On top of a robot's lamp tower, one part carries the forward-looking sensors. Datum: the tower's axis and the top of its head plate.
- Depth camera: 72 g, two M3 threads 45 mm apart in its back, a plug in the middle. Its back is 77 mm ahead of the axis and 66 mm up; it looks level.
- Two person sensors with M16 necks, level with it, 88 mm to each side.
- Floor camera: 20 g, two M3 threads 45 mm apart. It looks forward and down, 33° from the vertical, from about 116 mm ahead and 111 mm up.
- A plastic bezel, screwed on from behind 58 mm to each side, at camera height.
- Head plate: M4 threads 53 mm to each side, 60 mm ahead.
- Lamp ends, 28 mm thick, stand every 45° on a 126 mm radius, the first straight ahead. They reach 4 mm up and rise 16 mm more when changed; this part stays on.
- 400 a year.

The sensors must keep their angles to each other, so they share one piece of sheet: 2 mm aluminium, laser-cut and bent. The load is only a few hundred grams. The bends run across the legs and don't stiffen them: fore and aft the legs are flat strips, and their 2 mm thickness has to do. It does: 3 N, 30 mm ahead of two legs with 50 mm free height, tilts the face by 90 × 50 / (70,000 × 35) = 0.002 rad, about 0.1°.

The upright face takes the depth camera, both person sensors and the bezel. It is 204 mm wide but only 30 mm high there, and its lower edge is 50 mm above the head plate. The lamps beside it rise to 20 mm, so they can be lifted and drawn out below it.

Two legs, 26 mm wide, come down between the lamp positions and turn back into feet for the M4 screws. Above the face a 72 mm wide tab bends forward and upward at 33° to the horizontal; the floor camera hangs under it and gets its angle from that bend.

The three 16.3 mm holes take the two sensor necks and, in the middle, the depth camera's plug.

The model, in OpenSCAD:

```openscad
// Sensor bracket. The tower's axis is x = y = 0, and the front is -y. z = 0 is the floor: the top of the head plate is at z = 1651.

$fn = 96;

SIDES = [1, -1];  // left, right
CLEAR_3 = 3.4;  // ISO 273 clearance holes
CLEAR_4 = 4.5;
HEAD_Z = 1646;
HEAD_T = 5;
HEAD_TOP = HEAD_Z + HEAD_T;
CEILING_ANGLE = 33;
BEZEL_BOSS_X = 58;
EYE_Z = 1717;
PIR_X = 88;
BRACKET_Y = -77;
BRACKET_T = 2;
BRACKET_KNEE = 1737;
BRACKET_TAB = 55;
BRACKET_SCREWS = [[-53, -60], [53, -60]];
CAMERA_SCREW = 22.5;
DOWN_CAMERA_AT = 46;
REAR = [-90, 0, 0];

function polar(r, angle) = r * [cos(angle), sin(angle)];

function unit(v) = v / norm(v);

// The direction to the left of the straight from a to b.
function left(a, b) = unit([a.y - b.y, b.x - a.x]);

// The line that runs t to the left of a line of two straights.
function beside(p, t) =
    let (a = left(p[0], p[1]), b = left(p[1], p[2]))
    [p[0] + a * t, p[1] + (a + b) * t / (1 + a * b), p[2] + b * t];

// The arc of radius r that rounds corner p, on the way from a to b.
function rounded(a, p, b, r) =
    let (
        u = unit(a - p),
        v = unit(b - p),
        corner = acos(u * v),
        centre = p + unit(u + v) * r / sin(corner / 2),
        first = p + u * r / tan(corner / 2) - centre,
        start = atan2(first.y, first.x),
        sweep = sign(cross(p - a, b - p)) * (180 - corner),
        steps = ceil($fn * abs(sweep) / 360)
    )
    [for (i = [0:steps]) centre + polar(r, start + sweep * i / steps)];

// Holes through the wall at each point.
module holes(points, d, way = [0, 0, 0], length = 20) {
    for (at = points)
        translate(at) rotate(way) cylinder(d = d, h = length, center = true);
}

// The section of bent sheet: the metal lies left of the line, and each inside radius is one thickness.
module folded(near, t) {
    far = beside(near, t);
    turns_left = cross(near[1] - near[0], near[2] - near[1]) > 0;
    polygon(concat(
        [near[0]],
        rounded(near[0], near[1], near[2], turns_left ? 2 * t : t),
        [near[2], far[2]],
        rounded(far[2], far[1], far[0], turns_left ? t : 2 * t),
        [far[0]]
    ));
}

// Bent sheet of that section in y and z, from start to end along x.
module bend(points, t, start, end) {
    translate([start, 0, 0])
        rotate([90, 0, 90])
            linear_extrude(end - start) folded(points, t);
}

module down_camera() {
    translate([0, BRACKET_Y, BRACKET_KNEE])
        rotate([180 - CEILING_ANGLE, 0, 0])
            translate([0, DOWN_CAMERA_AT, 0]) children();
}

module bracket() {
    y = BRACKET_Y;
    t = BRACKET_T;
    tip = [y, BRACKET_KNEE] + polar(BRACKET_TAB, 180 - CEILING_ANGLE);

    difference() {
        union() {
            bend([tip, [y, BRACKET_KNEE], [y, EYE_Z]], t, -36, 36);
            for (at = BRACKET_SCREWS)
                bend([[y, EYE_Z], [y, HEAD_TOP], [y + 27, HEAD_TOP]], t, at.x - 13, at.x + 13);
            translate([0, y + t, EYE_Z - 1])
                rotate([90, 0, 0])
                    linear_extrude(t)
                        offset(r = 4)
                            square([2 * PIR_X + 28 - 2 * 4, 30 - 2 * 4], center = true);
        }
        holes([for (at = BRACKET_SCREWS) [at.x, at.y, HEAD_TOP]], CLEAR_4);
        holes([for (s = SIDES, x = [CAMERA_SCREW, BEZEL_BOSS_X]) [s * x, y, EYE_Z]], CLEAR_3, REAR);
        holes([for (x = [-PIR_X, 0, PIR_X]) [x, y, EYE_Z]], 16.3, REAR);
        down_camera()
            holes([for (s = SIDES) [s * CAMERA_SCREW, 0, 0]], CLEAR_3, length = 4 * t);
    }
}

bracket();
```
